- Job: a 2:1 step in a small wheel drive. It idles on the 3.5 mm output shaft.
- Datum: the shaft's axis; z along it toward the wheel, mm. A second axis is parallel, 12 away.
- Driven by an acetal pinion on the second axis: 16 teeth, module 0.5, 20 degrees, z -2.8 to 1.
- Drives an acetal wheel on the second axis: 32 teeth, z 3.3 to 4.7, also at 2:1.
- A disc round the second axis, 8.5 in radius, reaches up to z -2.8; teeth on it, 8.4 in radius, reach z -1.7.
- A bearing's face lies at z -4.05 and another gear's at z 5.2.
- Up to 19.5 mN m with the motor stalled; about 540 rpm, greased.
- Build rate: 4,000 a year.

Both mating gears are acetal, so I mould this one in nylon, PA6: the unlike pair wears less than acetal on acetal.

The 32-tooth wheel has little height to live in. It starts at z -1.1, 0.6 mm above the disc's teeth, and ends at 0.8, within the driving pinion's length. The 16-tooth pinion goes on to z 4.7, level with the far face of the wheel that it drives and 0.5 mm short of the gear above.

A hub reaches down to z -4, so the part stands on the bearing's face and can't sink onto the disc. The hub is 5.8 mm across, because the disc's edge comes within 3.5 mm of the shaft's axis; 0.6 mm stays free. The bore is 3.7 mm.

At stall the pinion's teeth carry 19.5 / 4 = 4.9 N over 1.4 mm of face, about 24 MPa at the root. The nylon bears that for the short time a stall should last.

CAD program (build123d, mm):

```python
"""Second gear. Idles on the output shaft.."""

from math import acos, cos, pi, radians, sin, tan
from build123d import *

DRAFT = 0.6
MODULE = 0.5
PRESSURE = 20
BACKLASH = 0.06
STEP_TEETH = 16
WHEEL_TEETH = 32
JOURNAL_D = 3.5
RUNNING = 0.2
STACK_FOOT = -4  # the gears' faces along their axes
SECOND_Z = (-1.1, 0.8, 4.7)
BOTTOM = (Align.CENTER, Align.CENTER, Align.MIN)


def boss(places, d, z0, z1, mode=Mode.ADD):
    """Drafted pins that are d across at z0 and narrow toward z1."""
    with Locations(*[Location((x, y, z0), (180 * (z1 < z0), 0, 0)) for x, y in places]):
        Cone(d / 2, d / 2 - abs(z1 - z0) * tan(radians(DRAFT)), abs(z1 - z0), align=BOTTOM, mode=mode)


def polar(r, angle):
    return r * cos(angle), r * sin(angle)


def half_tooth(count, shift, r, backlash):
    """Half the angle that an involute tooth fills at radius r."""
    pressure = radians(PRESSURE)
    base = MODULE * count / 2 * cos(pressure)
    there = acos(base / max(r, base))
    return (pi / 2 + 2 * shift * tan(pressure) - backlash / MODULE) / count + tan(pressure) - pressure - tan(there) + there


def teeth(count, z, shift=0, turned=0, backlash=BACKLASH):
    """The outline of a spur gear at height z; a tooth points along X, or `turned` pitches from it."""
    pitch = MODULE * count / 2
    tip, root = pitch + MODULE * (1 + shift), pitch - MODULE * (1.25 - shift)
    foot = max(root, pitch * cos(radians(PRESSURE)))
    flare = 0.1 * (count >= WHEEL_TEETH)  # wheels widen toward the root
    left, right = ([polar(r, side * half_tooth(count, shift, r, backlash)) for r in (foot, (foot + tip) / 2, tip)] for side in (1, -1))
    with BuildSketch() as tooth:
        with BuildLine():
            ThreePointArc(*left)
            Line(left[2], right[2])
            ThreePointArc(*right)
            Polyline(right[0], *[polar(root - 0.1, side * (half_tooth(count, shift, foot, backlash) + flare / root)) for side in (-1, 1)], left[0])
        make_face()
    with BuildSketch(Plane.XY.offset(z)) as sketch:
        Circle(root)
        with PolarLocations(0, count, 360 * turned / count):
            add(tooth.sketch)
    return sketch.sketch


with BuildPart() as gear:
    extrude(teeth(WHEEL_TEETH, SECOND_Z[0]), SECOND_Z[1] - SECOND_Z[0], dir=(0, 0, 1))
    extrude(teeth(STEP_TEETH, SECOND_Z[1]), SECOND_Z[2] - SECOND_Z[1], dir=(0, 0, 1))
    boss([(0, 0)], 5.8, SECOND_Z[0], STACK_FOOT)
    Hole((JOURNAL_D + RUNNING) / 2)

result = gear.part
```
